- Probes, gas ports and lamp holders pass through the insulated rear wall of an incubator on M8 stems. A nut behind the wall tightens each one. This part takes the squeeze, so that the soft foam isn't crushed.
- Datum: the inner face of the steel back panel, on the stem's axis.
- Back panel at 0, with a 9 mm hole.
- Chamber wall at 38 mm: 1 mm stainless sheet, with a hole 9.8 mm across its corners. The fitting's collar, 14 mm in diameter, presses on its other side.
- Foam, poured round the part, ends at a steel sheet at 27 mm with a 14.2 mm hole.
- A heater on the chamber wall leaves a clear circle of 20 mm.
- Chamber at 37 °C, room at 20 °C; the wall reaches about 56 °C at full heat. The part should conduct little heat.
- Eleven per machine, 22,000 a year.

A plain tube in compression is enough, so I saw it from stock PVC tube, 14 mm outside with a 2 mm wall, to a length of 38 mm. No mould is needed.

The outside matches the fitting's collar. The clamping force then goes straight through the thin chamber wall instead of bending it. The 10 mm bore clears the M8 stem by 1 mm all round and is just wider than the 9.8 mm hole, so the whole rim rests on metal. The end area is 75 mm², which gives 1.3 MPa for each 100 N of clamping.

Plastic matters for the heat. A steel tube of this size would leak 50 × 75e-6 × 17 / 0.038 = 1.7 W, or about 19 W for eleven. PVC conducts roughly 300 times less. It also stays firm at 56 °C, though not far above 70 °C.

The tube is in place before foaming and keeps the stem's path open.

The part in CadQuery (millimetres):

```python
"""Stem spacer."""

import cadquery as cq

T = 1
LINER_T = 1
LINER_BACK = 40
STEM_SPACER = (14, 2, LINER_BACK - LINER_T - T)


def tube(d, wall, length):
    return cq.Workplane("XY").circle(d / 2).circle(d / 2 - wall).extrude(length)


result = tube(*STEM_SPACER)
```
